Inside a desktop electronics box this part carries everything else. From the middle of the box's underside, with y to the rear: an 8 mm thick front lies at y -81 and a rear panel at y 86.5, each held by M2.5 screws at x ±104.5, z 7 and 35.5, the front's put in from inside and the rear's from outside. A cover with 221 mm of inner width and 41 mm of inner height goes over it, with M2.5 screws from the sides at y -60 and 64, z 14. A circuit board stands 8 mm up on six M3 standoffs at x -83, 19 and 83, y -32 and 58. Rubber feet take M3 screws at x ±97, y -70 and 76. The box weighs about 1.4 kg, and plugs are pushed into its rear by hand. 200 a year.

One folded sheet can give a floor, two side walls and a face for each panel, with no tool but laser and brake, and a drill and tap for the tabs' holes. I take 1.5 mm galvanised steel: it holds clinched nuts and standoffs well and needs no paint under the cover.

It is 220.6 mm wide, 0.2 mm a side less than the cover, and its walls are 39.5 mm high. At each corner a tab folds inward from the wall, as far as x = 100, and the panels screw to these four tabs. The tabs start 3.2 mm above the underside and the floor stops 3 mm short of the panels, so the folds don't run into each other.

Holes are 4.2 mm wherever a nut or standoff is clinched: sides and floor. The front tabs have 2.9 mm holes, because there the screws pass through from inside into the front. Bends are 1.5 mm inside.

The rear tabs have no room for clinched nuts. The bend begins 2.8 mm from each hole's centre, where a nut 6.3 mm across needs 3.15 mm of flat, and the nearest edge is 3.8 mm away instead of the usual 4.8 mm. So their four holes are M2.5 threads in the sheet itself, drilled 2.05 mm and tapped after folding; 1.5 mm of steel gives them three turns. The front tabs' 2.9 mm holes end 1.35 mm from the bend and are drilled after folding too, or they would pull oval.

The part in build123d (millimetres):

```python
"""Tray."""

import math
from build123d import *

CLEAR = {2: 2.4, 2.5: 2.9, 3: 3.4, 4: 4.5, 5: 5.5, 6: 6.6}
PANEL_T = 2.5
BOX_W = 225
BOX_L = 180
COVER_T = 2
TRAY_T = 1.5
BOX_GAP = 0.2
INNER_W = BOX_W - 2 * (COVER_T + BOX_GAP)
FASCIA_T = 8
PANEL_INSET = 1
TRAY_FRONT, TRAY_BACK = -BOX_L / 2 + PANEL_INSET + FASCIA_T, BOX_L / 2 - PANEL_INSET - PANEL_T
TRAY_H, TAB_X, TAB_FROM, CLINCH_HOLE = 39.5, 100, 3.2, 4.2
CORE_HOLE = 2.05  # for an M2.5 thread
PANEL_SCREWS = [(x, z) for x in (-104.5, 104.5) for z in (7, 35.5)]
COVER_SCREWS = [(y, 14) for y in (-60, 64)]
BOX_FEET = [(x, y) for y in (-70, 76) for x in (-97, 97)]
STANDOFFS = [(x, y) for y in (-32, 58) for x in (-83, 19, 83)]
FRONT = (0, -1, 0)
BACK = (0, 1, 0)
HANGING = (Align.CENTER, Align.CENTER, Align.MAX)
CUT = Mode.SUBTRACT


def facing(normal, *points):
    """Places on a face that looks along normal."""
    return Locations(*[Plane(p, z_dir=normal).location for p in points])


def drilled(d, depth, point=False):
    Cylinder(d / 2, depth, align=HANGING, mode=CUT)
    if point:
        with Locations((0, 0, -depth)):
            Cone(0, d / 2, d / 2 * math.tan(math.radians(31)), align=HANGING, mode=CUT)


def outline(plane, *corners):
    """A polygon on plane; a corner's third number is its radius."""
    if sum(a[0] * b[1] - a[1] * b[0] for a, b in zip(corners, corners[1:] + corners[:1])) < 0:
        corners = corners[::-1]
    with BuildSketch(plane) as sketch:
        Polygon(*[c[:2] for c in corners], align=None)
        for c in corners:
            if len(c) > 2:
                fillet(sketch.vertices().sort_by_distance((*c[:2], 0))[0], c[2])
    return sketch.sketch


w, t = INNER_W / 2, TRAY_T
with BuildPart() as tray:
    section = outline(Plane.XZ.offset(-TRAY_FRONT - 2 * t), (-w, TRAY_H), (-w, 0, 2 * t), (w, 0, 2 * t), (w, TRAY_H), (w - t, TRAY_H), (w - t, t, t), (t - w, t, t), (t - w, TRAY_H))
    extrude(section, TRAY_FRONT - TRAY_BACK + 4 * t)
    for side in (-1, 1):
        for end, way in ((TRAY_FRONT, 1), (TRAY_BACK, -1)):
            tab = [(w, 4 * t), (w, 0, 2 * t), (TAB_X, 0), (TAB_X, t), (w - t, t, t), (w - t, 4 * t)]
            extrude(outline(Plane.XY.offset(TAB_FROM), *[(side * c[0], end + way * c[1], *c[2:]) for c in tab]), TRAY_H - TAB_FROM)
        with facing((side, 0, 0), *[(side * w, *p) for p in COVER_SCREWS]):
            drilled(CLINCH_HOLE, t)
    # The tabs' holes are drilled after folding, and the rear ones tapped M2.5
    with facing(BACK, *[(x, TRAY_BACK, z) for x, z in PANEL_SCREWS]):
        drilled(CORE_HOLE, t)
    with facing(FRONT, *[(x, TRAY_FRONT, z) for x, z in PANEL_SCREWS]):
        drilled(CLEAR[2.5], t)
    with Locations(*[(*p, t) for p in BOX_FEET + STANDOFFS]):
        drilled(CLINCH_HOLE, t)

result = tray.part
```
